In a boom machine's upright, two hydraulic cylinders stand on pins between side plates. Each pin runs in a pair of long bosses welded to those plates, and under thrust the bosses would tilt. A stiffener behind each pair must prevent this, and one design should serve both.

- Side plates: inner faces 350 mm apart.
- Pin A: bosses 90 mm in diameter, from 31 mm off the middle to the side plates. The cylinder's eye is 60 mm wide with a 52 mm radius. Thrust 168 kN.
- Pin B: bosses 80 mm in diameter, from 21 mm off the middle. Eye 40 mm wide, 27 mm radius. Thrust 130 kN.
- Cylinder A leans 19 to 85 degrees above level and pushes hardest below 35. Cylinder B swings by 8 degrees. Their eyes mustn't touch the stiffener.
- Two per machine, 80 a year.

I set a plate on edge in the line of the greatest thrust, touching the backs of both bosses and spanning the 350 mm between the side plates. It works as a short deep beam.

Pin A decides. Each boss passes on 84 kN about 135 mm from the side plate, so the beam sees 11.3 kN m. At 20 mm thick and 128 mm deep in the middle, that is 208 MPa, even if its ends were free to turn. They are welded, so the real figure is lower. S355 suits both stress and welding, and the plate is simply laser-cut.

Eye A stands 7 mm proud of its bosses. A notch 74 mm wide and 12 mm deep therefore leaves 5 mm behind it and 7 mm at each side. Eye B is smaller and clears anyway. Rounded 6 mm corners keep the notch from starting a crack. The full depth is 140 mm.

The model, in FreeCAD:

```python
"""Foot web. It lies behind the two bosses of a cylinder's foot pin, in the line of its thrust, and ties them to both sides, so that they can't tilt. The notch clears the eye."""

import FreeCAD as App
import Part
from FreeCAD import Vector

UPRIGHT_Y = 175
FOOT_WEB = (20, 140)

thick, deep = FOOT_WEB

web = Part.makeBox(2 * UPRIGHT_Y, deep, thick, Vector(-UPRIGHT_Y, -deep, 0))

notch = Part.makeBox(2 * 37, 12, thick, Vector(-37, -12, 0))
corners = [
    e for e in notch.Edges
    if abs(e.CenterOfMass.y + 12) < 1e-6 and abs(e.CenterOfMass.z - thick / 2) < 1e-6
]
notch = notch.makeFillet(6, corners)

result = web.cut(notch)
Part.show(result)
```
